Please design the partition that keeps a flash lamp's white light away from the reference detector in our spectrophotometer. It also carries that detector.

Datum: the base's top, the front face of the slit wall (y = 0, the side its foot is on) and the exit slit's line (x = 0). The lamp is on the -x side.
- **Base:** M4 threads at x = -58, y = 29 and y = 142, driven from above.
- **Slit wall's foot:** 2 mm thick, reaching to y = 18.
- **Cover:** roof at z = 89.5; end wall at y = 162 near the base, leaning in 1.5 degrees.
- **Foam:** a separate 3 mm sheet covers the lamp side and closes edge gaps up to 5 mm.
- **Detector:** a board 42 mm wide, centred at y = 57, its back at x = -61. It stands on two press-in M3 standoffs, 8 mm long with the sheet, at y = 42 and 72, z = 51. With its lens it weighs about 30 g.
- **Room:** other brackets stand at x = -74 and x = -41.

2,000 a year.

A thin opaque wall with a foot is all this takes, and the load is only 0.3 N. I laser-cut 1.2 mm steel, bend it once and paint it matt black.

The web's lamp side lies at x = -69, which puts the board's back at -61 on its 8 mm standoffs. With the foam on, it still clears the lamp-side bracket by 2 mm. Two 4.2 mm holes take the standoffs.

The web is 86 mm high and runs from y = 2.5 to y = 157. That leaves 3.5 mm at the roof, 2.5 mm at the slit wall and at most 5 mm at the cover's end, all within the foam's reach. Nothing has to fit tightly there.

The 18 mm foot turns away from the lamp. It starts at y = 21, 3 mm past the end of the slit wall's foot, and the web is notched 6 mm high to pass over that foot. Both foot screws lie beyond the ends of the board, so a driver reaches them with the detector fitted.

The part in build123d (millimetres):

```python
"""Light baffle. Parts the lamp from the exit beam, and carries the reference detector.

The brief's x = 0 is x = -12 here, and its y = 0 is y = 323; z = 0 is the base's top in both.
"""

from build123d import *

THICK, THIN = 2, 1.2
CHASSIS_Z = 19
FLOOR = CHASSIS_Z + THICK
CLEAR_M4 = 4.5
STANDOFF_M3_HOLE = 4.2
BEAM_Z = 108
LEG = 30
BASE_T = 6
DECK = FLOOR + LEG + BASE_T
BEAM = BEAM_Z - DECK
SLIT_Y = 323
SPLITTER_Y = 380
BAFFLE_X = -81
BAFFLE_END = 480
BAFFLE_FOOT = 18
PARTITION_H = 86
BAFFLE_SCREWS = [(BAFFLE_X + 11, y) for y in (352, 465)]
DETECTOR_HOLES = [(-15, 0), (15, 0)]
Z = Vector(0, 0, 1)
DOWN = (Align.CENTER, Align.CENTER, Align.MAX)


def wall_at(y):
    """A plane across the body at y: x to the right, y up, facing the rear."""
    return Plane.XZ.offset(-y)


def holes(points, d, plane=Plane.XY, depth=None):
    """Round holes about a plane: depth into it, or 12 to each side."""
    with Locations(plane), Locations(*points):
        Cylinder(d / 2, depth or 24, align=DOWN if depth else Align.CENTER, mode=Mode.SUBTRACT)


def block(xs, ys, zs, mode=Mode.ADD):
    with Locations((min(xs), min(ys), min(zs))):
        Box(*(abs(b - a) for a, b in (xs, ys, zs)), align=Align.MIN, mode=mode)


def folded(points, t, plane, length, radius=None):
    """Sheet of thickness t, bent along a centre line in the plane and drawn length along its normal."""
    points = [Vector(p) for p in points]
    legs = [(b - a).normalized() for a, b in zip(points, points[1:])]
    sides = {s: [p + Z.cross(u + v) * (s * t / 2 / (1 + u.dot(v))) for p, u, v in zip(points, legs[:1] + legs, legs + legs[-1:])] for s in (1, -1)}
    with BuildSketch() as section:
        Polygon(*sides[-1], *sides[1][::-1], align=None)
        for s, side in sides.items():
            for corner, u, v in zip(side[1:], legs, legs[1:]):
                fillet(section.vertices().sort_by_distance(corner)[0], (radius or t) + (t if s * u.cross(v).Z < 0 else 0))
    return Solid.extrude(plane * section.face(), plane.z_dir * length)


web = BAFFLE_X + THIN / 2
with BuildPart() as baffle:
    add(folded([(web, PARTITION_H), (web, THIN / 2), (BAFFLE_X + BAFFLE_FOOT, THIN / 2)], THIN, wall_at(BAFFLE_END), BAFFLE_END - SLIT_Y - 21))
    block((BAFFLE_X, BAFFLE_X + THIN), (SLIT_Y + 2.5, BAFFLE_END), (6, PARTITION_H))
    holes(BAFFLE_SCREWS, CLEAR_M4)
    holes([(SPLITTER_Y + u, BEAM) for u, _ in DETECTOR_HOLES], STANDOFF_M3_HOLE, Plane.YZ.offset(web))

result = baffle.part
```
